- Job: the upright cylindrical wall of an air receiver, closed by a dished head at each end.
- Heads fit a 762 mm bore. The shell must hold at least 750 L and be no longer than 1,900 mm.
- Round couplings pass through it and are welded in. Angles run from the front toward the right, heights from the lower edge to the axis:
  - 187.7 mm: 0° at 1,581; 90° at 223
  - 76.2 mm: −90° at 1,581; 0° at 111
  - 63.5 mm: 90° at 1,581
  - 44.5 mm: −90° at 76
  - 25.4 mm: 90° at 813
- Pressure 8.6 bar, water test 13 bar, to ASME VIII-1 without radiography.
- Wet air inside, up to 90 °C; allow 1 mm for corrosion.
- Mass 160 kg at most.
- 400 a year.

Pressure sets the wall. P355 plate is allowed 138 MPa, or 96.6 MPa across a seam that is not radiographed. That needs 0.86 × 382 / 96.1 = 3.4 mm, and corrosion adds 1 mm, so the plate is 4.5 mm. At 6 mm the shell would weigh about 189 kg.

The plate is cut by laser, rolled and butt welded along one seam with a 1 mm root gap. The seam runs down the rear, where no coupling sits.

The length is 1,696 mm, which holds 773 L and leaves 20 mm of plate between the highest large opening and the shell's edge.

The openings are cut after rolling, so that they are round. Each is 0.8 mm larger in diameter than its coupling and centred 0.4 mm above the coupling's axis. The coupling can then rest on the lower edge while it is tacked.

The part in FreeCAD (millimetres):

```python
"""Shell, with its lower edge at z = 0. SHELL_Z is that edge's height over the floor, from which the heights in PORTS count too."""

import FreeCAD as App
import Part
from FreeCAD import Vector
import math

BORE = 762
WALL = 4.5  # 3.4 for the pressure and 1 for corrosion
R_IN = BORE / 2
R_OUT = R_IN + WALL
SHELL_Z, SHELL_L = 392, 1696
SEAM_GAP = 1  # root gap of the long seam at the rear, which its butt weld closes
# Couplings: outside diameter, length, rise
MAIN = (187.7, 124, 94)  # stands 18 or more into the tank, to make up the plate that its opening takes
INSPECTION = (76.2, 43, 27)
RELIEF = (63.5, 79, 58)
SMALL = (44.5, 25.5, 20)
GAUGE = (25.4, 35, 28)
FIT_UP = 0.4  # an opening's radius over its fitting's; a coupling is tacked against the opening's lower edge
HIGH_Z = 1973
PORTS = {
    "outlet": (MAIN, 0, HIGH_Z),
    "inlet": (MAIN, 90, 615),
    "upper inspection": (INSPECTION, -90, HIGH_Z),
    "lower inspection": (INSPECTION, 0, 503),
    "relief": (RELIEF, 90, HIGH_Z),
    "gauge": (GAUGE, 90, 1205),
    "control": (SMALL, -90, 468),
}


def mouth(port):
    """The place of a port's mouth on its axis, and the direction outward."""
    (_, _, rise), angle, z = PORTS[port]
    outward = App.Rotation(Vector(0, 0, 1), angle).multVec(Vector(0, -1, 0))
    return outward * (R_IN + rise) + Vector(0, 0, z), outward


def rolled_ring(r, t, height):
    x = SEAM_GAP / 2
    r_in = r - t
    y_out = math.sqrt(r**2 - x**2)
    y_in = math.sqrt(r_in**2 - x**2)
    outer_right, outer_left = Vector(x, y_out, 0), Vector(-x, y_out, 0)
    inner_right, inner_left = Vector(x, y_in, 0), Vector(-x, y_in, 0)
    profile = Part.Wire([
        Part.Arc(outer_right, Vector(0, -r, 0), outer_left).toShape(),
        Part.LineSegment(outer_left, inner_left).toShape(),
        Part.Arc(inner_left, Vector(0, -r_in, 0), inner_right).toShape(),
        Part.LineSegment(inner_right, outer_right).toShape(),
    ])
    return Part.Face(profile).extrude(Vector(0, 0, height))


shell = rolled_ring(R_OUT, WALL, SHELL_L)
for port, ((od, length, _), _, _) in PORTS.items():
    place, outward = mouth(port)
    place = place + Vector(0, 0, FIT_UP - SHELL_Z)
    shell = shell.cut(Part.makeCylinder(od / 2 + FIT_UP, length, place, outward * -1))

result = shell
Part.show(result)
```
